On a robot's lower arm, a gas balancer swings on a fixed pin, and a cable rail must be carried outside it. One part is wanted at the pin's end to do both jobs: keep the balancer on, and hold the rail off. Distances are outward from the pin's end face.

- Pin: 50 mm across, four M8 threads, 18 mm deep, on a 30 mm circle.
- Balancer eye: 146 mm across, ending 0.5 mm below the pin's end. Its thrust washer is 78 mm across and stands 0.25 mm proud of the eye.
- The balancer's shroud swings past and reaches 15.5 mm outward.
- Rail: 8 mm thick, with four 9 mm holes on the same circle; it carries clamped cables.
- Outdoor-grade corrosion protection is not needed, but coolant splashes are usual.
- 1,500 a year.

Both jobs share one axis and one set of screws, so this is a single stepped disc, turned from C45, drilled and painted. The boss's top and the middle 82 mm of the flange's underside are masked and stay bare: paint there would settle under the clamping force and slacken the screws, and the 78 mm thrust washer rubs on that underside. Grease keeps the coolant off the bare ring round the pin.

The flange against the pin is 126 mm across and 8 mm thick. It covers the 78 mm thrust washer and keeps the eye from sliding off, while the pin's end takes the clamping force. The eye's washer keeps about a quarter of a millimetre of play at this end, so the balancer stays free to swing.

Above the flange a 70 mm boss rises to 29 mm in all. The shroud reaches 15.5 mm, which leaves 13.5 mm of air under the rail.

Four 9 mm holes run right through. M8 × 50 screws pass 8 mm of rail and 29 mm of spacer, and have 13 mm left for the pin's threads.

The model, in CadQuery:

```python
"""Rail spacer."""

import cadquery as cq

CHAMFER = 0.5
CLEARANCE = {3: 3.4, 4: 4.5, 5: 5.5, 6: 6.6, 8: 9, 10: 11, 12: 13.5, 16: 17.5}

RAIL_STAND = 29

flange = cq.Workplane("XY").circle(126 / 2).extrude(8).edges("%CIRCLE").chamfer(CHAMFER)

spacer = (
    flange.union(cq.Workplane("XY").circle(70 / 2).extrude(RAIL_STAND))
    .faces(">Z")
    .edges()
    .chamfer(CHAMFER)
)

# Clearance holes from the face that the heads bear on
spacer = (
    spacer.faces(">Z")
    .workplane(origin=(0, 0, RAIL_STAND))
    .polarArray(30 / 2, 45, 360, 4)
    .hole(CLEARANCE[8])
)

result = spacer
```
